At the end of a robot's swinging arm, this bar is the fixed jaw against which a sliding jaw presses a goal's pole. Two corner clamps hold it. Measured from its middle, the arm's side tubes have their axes at 177 mm each way. Each clamp grips a 25.4 mm round between 126 and 163 mm from the middle, with an M3 bolt across it at 141 mm. The pole can press anywhere on the free 252 mm between the clamps, with up to 220 N. The bar sits 409 mm from the arm's pivot, where the motor has little torque to spare, so weight counts. Poles scrape along it. One is needed a year.

Light, round and stiff means thin tube: 25.4 mm outside with a 1.3 mm wall, in 6061-T6. It is sawn to 326 mm, so each end fills its clamp and stops 14 mm short of the side tube's axis.

With 220 N at the middle of 252 mm, taken as simply supported, the bending is 13.9 N m. The section modulus is 564 mm³, so the stress is 25 MPa, roughly a tenth of yield. The bar weighs about 87 g. A 3 mm wall would double that, and cost the motor another 0.4 N m with the arm level.

A 3.4 mm hole through the tube, 22 mm from each end, takes the clamp's bolt and stops the bar turning or sliding. Anodising resists the scraping poles.

The part in CadQuery (millimetres):

```python
"""Outer crossbar."""

import cadquery as cq

CLEAR = {3: 3.4, 4: 4.5, 5: 5.5, 2.9: 3.4, 3.5: 4}  # clearance holes
TUBE_D = 25.4
TUBE_WALL = 1.3
BLOCK = 34  # height of the clamps, and the step from the sliding jaw's side tubes to the arm's
INNER_X = 143
OUTER_X = INNER_X + BLOCK
CORNER_BOLT = 36
TUBE_END = 14

FIRST_BOLT = CORNER_BOLT - TUBE_END
LENGTH = 2 * (OUTER_X - TUBE_END)


def make_tube(length, through):
    """Along y from 0, with holes along z, through."""
    tube = (
        cq.Workplane("XZ")
        .circle(TUBE_D / 2)
        .circle(TUBE_D / 2 - TUBE_WALL)
        .extrude(-length)
    )
    holes = (
        cq.Workplane("XY")
        .pushPoints([(0, y) for y in through])
        .circle(CLEAR[3] / 2)
        .extrude(TUBE_D, both=True)
    )
    return tube.cut(holes)


result = make_tube(LENGTH, [FIRST_BOLT, LENGTH - FIRST_BOLT])
```
